Inside a drone's left wing, this part carries a removable airspeed pylon and makes room for the sensor that rides on the pylon's foot. Sizes run aft from the leading edge and up from the chord plane. The foot is flat, 24 × 46 mm with 8 mm corner radii, centred 34 mm aft and 5.2 mm below the plane; two 2.2 mm tapping screws pass up through it, 8.5 mm either side of centre. The sensor is 11 × 13 × 7 mm, centred 47 mm aft on the foot, with two 3 mm hoses ahead of it and a lead that leaves aft, 3.5 mm toward the root and 4.5 mm up, through the web of the wing's spar, whose caps begin 62 mm aft. Wing skins 0.3 and 0.4 mm thick lie about 17 mm apart here, with light foam between them. Loads are light air forces and knocks in handling; we need 40 a year.

Skins this thin cannot hold screws, so the mount has to spread the pylon's load and supply the thread. Powder-printed PA12 follows the skins' curves without tooling.

A flange about 0.95 mm thick reaches 3 mm past the foot all round and is glued inside the lower skin. Within it a plinth comes down through the skin and ends in a flat face 5.2 mm below the chord plane, so the pylon's foot seats squarely under a curved wing. Two 5 mm posts, 6.5 mm high with 1.8 mm pilots, take the screws.

The sensor and its hoses go up into a well 11.6 mm wide and 39.5 mm long. Its 0.85 mm walls are glued to both skins, so a knock on the pylon is shared between them instead of crushing the foam. A 4.5 mm hole in the rear wall passes the lead.

The model, in CadQuery:

```python
"""Pitot mount. A well that is glued to both skins, with a flat plinth that comes down through the lower one."""

import math
import cadquery as cq

SKIN = {1: 0.4, -1: 0.3}
BOND = 0.2
SHELL = 0.85
SLIP = 0.3
TAPPING_PILOT = 1.8
POST_D = 5
PANEL, ROOT_CHORD = 999, 198
AILERON_END = 924
LEADING_EDGE = [(0, 0), (200, -5), (400, -14), (600, -32), (750, -54), (850, -77), (AILERON_END, -102), (960, -125), (985, -158), (995, -181), (PANEL, -195)]
TRAILING_SWEEP, TIP_RAKE = 11, 14
EDGE = {side: skin + BOND for side, skin in SKIN.items()}
AFT_SLOPE = {1: 0.2, -1: 0.035}  # the flat aft faces above and below
WING_ARCS = {1: [(0, 0), (0, 0.04), (0.16, 0.082), (0.38, 0.082), (0.5, 0.082), (0.56, 0.44 * AFT_SLOPE[1]), (0.66, 0.34 * AFT_SLOPE[1])],
             -1: [(0, 0), (0, 0.018), (0.1, 0.9 * AFT_SLOPE[-1]), (0.3, 0.7 * AFT_SLOPE[-1])]}
PITOT_S = 518
PYLON_FOOT = (24, 46)
PYLON_FOOT_Y = -34
PYLON_FOOT_Z = -5.2
PYLON_SCREWS = [(8.5, PYLON_FOOT_Y), (-8.5, PYLON_FOOT_Y)]
AIRSPEED, AIRSPEED_Y = (11, 13, 7), -47  # it stands on the pylon's foot, and comes out with it
SENSOR_LEAD_X, SENSOR_LEAD_Z, SENSOR_LEAD_HOLE = -3.5, 4.5, 4.5  # its lead comes through the spar's web
BAY_FLANGE = 3


def smooth(rows):
    """A function that passes through the rows (station, values...) without overshoot, and runs on straight past the ends."""
    rates = [[(v - u) / (b[0] - a[0]) for u, v in zip(a[1:], b[1:])] for a, b in zip(rows, rows[1:])]
    slopes = [rates[0], *([2 * p * q / (p + q) if p * q > 0 else 0 for p, q in zip(a, b)] for a, b in zip(rates, rates[1:])), rates[-1]]

    def values(s):
        if not rows[0][0] < s < rows[-1][0]:
            k = 0 if s <= rows[0][0] else -1
            return [v + (s - rows[k][0]) * m for v, m in zip(rows[k][1:], slopes[k])]
        k = max(i for i, row in enumerate(rows) if row[0] <= s)
        h = rows[k + 1][0] - rows[k][0]
        t = (s - rows[k][0]) / h
        return [(1 - t) ** 2 * ((1 + 2 * t) * a + t * h * p) + t * t * ((3 - 2 * t) * b + (t - 1) * h * q) for a, b, p, q in zip(rows[k][1:], rows[k + 1][1:], slopes[k], slopes[k + 1])]

    return values


def straight_to(points, *corners):
    """A chain of cubic arcs, carried on by straight lines."""
    points = list(points)
    for corner in corners:
        start = points[-1]
        points += [start + (cq.Vector(corner) - start) * (k / 3) for k in (1, 2, 3)]
    return points


def outline(points):
    """The wire along a closed chain of cubic arcs."""
    return cq.Wire.assembleEdges([cq.Edge.makeBezier(points[k:k + 4]) for k in range(0, len(points) - 1, 3)])


leading_edge = smooth(LEADING_EDGE)


def foil_side(s, front, rear, arcs, edge, side, wall):
    """One side of an aerofoil from its leading to its trailing edge, lying wall inside the outer face."""
    nose = front(s)[0]
    chord, inset = nose - rear, wall * math.hypot(1, front(s + 0.5)[0] - front(s - 0.5)[0])
    points = [cq.Vector(s, nose - f * chord - inset * max(1 - 4 * f, 0), side * (h * chord + edge - wall) * bool(h)) for f, h in arcs]
    return straight_to(points, (s, rear, side * (edge - wall)))


def foil(sides, rear):
    """A closed section from its two sides, cut off at rear."""
    upper, lower = (straight_to(side[:-3], (side[0].x, rear, side[-1].z + (side[-4].z - side[-1].z) * (rear - side[-1].y) / (side[-4].y - side[-1].y))) for side in sides)
    return straight_to(upper, lower[-1]) + lower[-2::-1]


def trailing_edge(s):
    return -ROOT_CHORD + TRAILING_SWEEP * s / AILERON_END - TIP_RAKE * (max(s - AILERON_END, 0) / (PANEL - AILERON_END)) ** 2


def under_skin(s, side, bond):
    """That side, a glue line under its skin. At the nose both keep behind the thicker skin."""
    return foil_side(s, leading_edge, trailing_edge(s), WING_ARCS[side], EDGE[1], side, SKIN[1] + bond)


def wing_section(s, rear, bond):
    """The section that lies a glue line under the skins."""
    return foil([under_skin(s, side, bond) for side in (1, -1)], rear)


def wing_filling(start, end, bond):
    """All the room between the skins, as far aft as it is of use, in the pylon's frame."""
    stations = [start + (end - start) * k / 3 for k in range(4)]
    filling = cq.Solid.makeLoft([outline(wing_section(s, trailing_edge(s) + 40, bond)) for s in stations])
    return cq.Workplane(obj=filling).translate((-PITOT_S, -leading_edge(PITOT_S)[0], 0))


def pylon_foot(depth, more=0.0):
    return (
        cq.Workplane("XY")
        .center(0, PYLON_FOOT_Y)
        .rect(PYLON_FOOT[0] + 2 * more, PYLON_FOOT[1] + 2 * more)
        .extrude(depth)
        .edges("|Z")
        .fillet(8 + more)
    )


def pylon_well(wall=0.0):
    """The room in the wing for the sensor, its hoses and its lead's slack."""
    half = AIRSPEED[0] / 2 + SLIP + wall
    y0 = AIRSPEED_Y - AIRSPEED[1] / 2 - 1 - wall
    y1 = PYLON_FOOT_Y + PYLON_FOOT[1] / 2 - 4 + wall
    z0 = PYLON_FOOT_Z - 1
    return cq.Workplane("XY").box(2 * half, y1 - y0, 20 - z0, centered=False).translate((-half, y0, z0))


ends = PITOT_S - PYLON_FOOT[0], PITOT_S + PYLON_FOOT[0]
room, inside = (wing_filling(*ends, bond) for bond in (BOND, BOND + SHELL + 0.1))

# the flange under the skin and the plinth through it; clean=False keeps the skin's faces apart
mount = (
    pylon_foot(2 * PYLON_FOOT_Z, BAY_FLANGE)
    .intersect(room, clean=False)
    .union(pylon_foot(PYLON_FOOT_Z), clean=False)
    .cut(inside, clean=False)
)

# the well's walls, up to the upper skin
mount = mount.union(pylon_well(SHELL).intersect(room, clean=False), clean=False)

# the screw posts, rooted 1 mm up in the plinth
posts = cq.Workplane("XY", origin=(0, 0, PYLON_FOOT_Z + 1)).pushPoints(PYLON_SCREWS).circle(POST_D / 2).extrude(6.5 - 1)
pilots = cq.Workplane("XY", origin=(0, 0, PYLON_FOOT_Z)).pushPoints(PYLON_SCREWS).circle(TAPPING_PILOT / 2).extrude(7)
lead_hole = (
    cq.Workplane("XZ", origin=(SENSOR_LEAD_X, AIRSPEED_Y, SENSOR_LEAD_Z))
    .circle(SENSOR_LEAD_HOLE / 2)
    .extrude(AIRSPEED[1])
)
mount = (
    mount.union(posts, clean=False)
    .cut(pilots, clean=False)
    .cut(pylon_well(), clean=False)
    .cut(lead_hole, clean=False)
)

result = mount.mirror("YZ")
```
